Wanted: the mirror of a cap lamp, which turns the light of a 1 W LED into a narrow spot of 3,000 lux at 1 m, without visible rings. It also carries the LED.

Distances run back from the lens's rear face, on the lamp's axis:
- The lamp cup has a bore of 56.4 mm down to a seat at 1.2 mm, where it narrows to 54.4 mm. The lens presses the mirror on this seat with up to 160 N, a 100 N thumb push included. At the top, the seat has a slot 1.7 mm wide and 1.8 mm deep against turning.
- The clear front opening is 52 mm.
- The emitter's centre lies at 31.2 mm. A rubber ring round it, 25 mm across, needs a flat stop at 31.6 mm. Round the axis of each of the two screws below, the ring is cut away to a radius of 2.5 mm.
- The plate that carries the LED lies at 35.4 mm. It is fixed by two 2.2 mm screws, 13.5 mm either side of the axis, which reach 5.5 mm past it.

Yearly need: 100,000.

A parabola with its focus at 31.2 mm and a mouth of 50.4 mm has a focal length of 4.45 mm. It ends level with the focus, in a hole 17.6 mm across, because light that leaves further back than sideways is not there to catch.

It is injection moulded in PC-ABS, which takes chrome plating well; the polished core forms the mirror. The wall is about 1.2 mm and shrinks evenly, except under the two posts. Between their pilot holes and the mirror the plastic is up to 3.5 mm thick, and will sink the mirror there, over some 2% of its face. Before the mould is made, the holes' ends must be slanted to follow the mirror 1.2 mm behind it: 6.6 mm deep on the side toward the axis, 9 mm on the far side. Where the posts' own walls, 1.4 mm thick, join the mirror's, up to 2.2 mm is left, so a fainter sink stays. Chrome reflects less than aluminium would, and the spot has to be tested.

A flange 56 mm across and 1.2 mm thick lies between lens and seat, with a key 1.4 mm wide for the slot. The gate sits on a flat 0.5 mm deep in its rim, so the stub clears the cup.

Two posts run back to 35.4 mm and set the LED's distance from the mirror directly. As drawn, their pilot holes are 6.1 mm deep. Seven rings of beads, 0.12 mm high, round the hole blur the emitter's image.

The model, in FreeCAD:

```python
"""Reflector. Z runs back along the lamp's axis, from 6.7 mm in front of the lens's rear face; -Y is up."""

import math
import FreeCAD as App
import Part
from FreeCAD import Vector

DRAFT = 1
LEAN = math.tan(math.radians(DRAFT))
LIP = 3.1
SEAL_T, SQUEEZE = 2, 0.2  # the gasket in front of the lens loses a fifth of its thickness
LENS_R, LENS_T = 28, 2
GATE_FLAT = LENS_R - 0.5  # on the rims of lens and reflector: the gate's stub clears the cup, and the gasket's bead stays on the lens
LENS_AT = LIP + SEAL_T * (1 - SQUEEZE)  # flush with the cup's rim, so that one gasket seals both
FLANGE_AT, FLANGE_T = LENS_AT + LENS_T, 1.2
SEAT_AT = FLANGE_AT + FLANGE_T
SEAT_R = 27.2
KEY_W, KEY_L = 1.4, 1.5  # keeps the reflector from turning
FOCAL, MIRROR_R, THROAT_R = 4.45, 25.2, 8.8  # the focus lies on the emitter, at the centre of its dome
VERTEX = FLANGE_AT + MIRROR_R**2 / (4 * FOCAL)
STIPPLE_RINGS, STIPPLE_PITCH, STIPPLE_H = (9.2, 10, 10.8, 11.5, 12.2, 12.9, 13.5), 1.25, 0.12
STAR_AT = 40.5
STAR_T = 1.6
THROAT_AT = STAR_AT - 2.2  # the mirror ends at its focal plane, clear of the solder
SPREADER_AT, POST_X, POST_R = STAR_AT + STAR_T, 13.5, 2.3
PILOT_D = 1.85


def cored(d, depth):
    """A cored hole from z = 0 down, d across at its mouth."""
    return Part.makeCone(d / 2 - 0.6 * LEAN * depth, d / 2, depth, Vector(0, 0, -depth))


def parabola(r0, r1, focal=FOCAL, vertex=VERTEX):
    """The three Bezier points of a parabola between two radii."""
    return [
        Vector((a + b) / 2, 0, vertex - a * b / (4 * focal))
        for a, b in ((r0, r0), (r0, r1), (r1, r1))
    ]


def bezier(points):
    """The Bezier edge with these poles."""
    curve = Part.BezierCurve()
    curve.setPoles(points)
    return curve.toShape()


def revolved(edges):
    """The solid that a closed profile sweeps round Z."""
    return Part.Face(Part.Wire(edges)).revolve(Vector(0, 0, 0), Vector(0, 0, 1), 360)


def inside_mirror():
    """All that lies within the middle of the reflector's wall."""
    points = parabola(0, MIRROR_R + 1, FOCAL + 0.15, VERTEX + 0.7)
    lines = Part.makePolygon([points[-1], Vector(0, 0, points[-1].z), points[0]])
    return revolved(lines.Edges + [bezier(points)])


inside = parabola(THROAT_R, MIRROR_R)
focal, vertex = FOCAL + 0.3, VERTEX + 1.45  # the parabola that lies one wall further out
outside = parabola(*(math.sqrt(4 * focal * (vertex - z)) for z in (THROAT_AT, SEAT_AT)), focal, vertex)
throat = Part.makePolygon([outside[0], Vector(THROAT_R, 0, THROAT_AT), inside[0]])
flange = Part.makePolygon(
    [inside[-1], Vector(LENS_R, 0, FLANGE_AT), Vector(LENS_R, 0, SEAT_AT), outside[-1]]
)
reflector = revolved(throat.Edges + [bezier(inside)] + flange.Edges + [bezier(outside[::-1])])
reflector = reflector.cut(Part.makeBox(10, 80, 60, Vector(GATE_FLAT, -40, 0)))
reflector = reflector.fuse(
    Part.makeBox(KEY_W, 2.4, KEY_L, Vector(-KEY_W / 2, 0.5 - SEAT_R - 1.2, SEAT_AT))
)
for x in (-POST_X, POST_X):  # posts for the plate that carries the LED
    post = Part.makeCone(POST_R + 15 * LEAN, POST_R, 15, Vector(x, 0, SPREADER_AT - 15))
    reflector = reflector.fuse(post.cut(inside_mirror()))
    reflector = reflector.cut(cored(PILOT_D, 6.1).translated(Vector(x, 0, SPREADER_AT)))

bead = Part.makeSphere(0.9, Vector(0, 0, STIPPLE_H - 0.9), Vector(0, 0, 1), 52, 90, 360)
beads = []
for k, r in enumerate(STIPPLE_RINGS):  # stipple round the throat
    on_wall = App.Placement(
        Vector(r, 0, VERTEX - r**2 / (4 * FOCAL)),
        App.Rotation(Vector(2 * FOCAL, 0, -r), Vector(0, -1, 0), Vector(-r, 0, -2 * FOCAL), "ZXY"),
    )
    count = int(2 * math.pi * r / STIPPLE_PITCH)
    for n in range(count):
        turn = App.Rotation(Vector(0, 0, 1), (n + k / 2) * 360 / count)
        dot = bead.copy()
        dot.Placement = App.Placement(Vector(0, 0, 0), turn) * on_wall
        beads.append(dot)

result = reflector.fuse(beads)
Part.show(result)
```
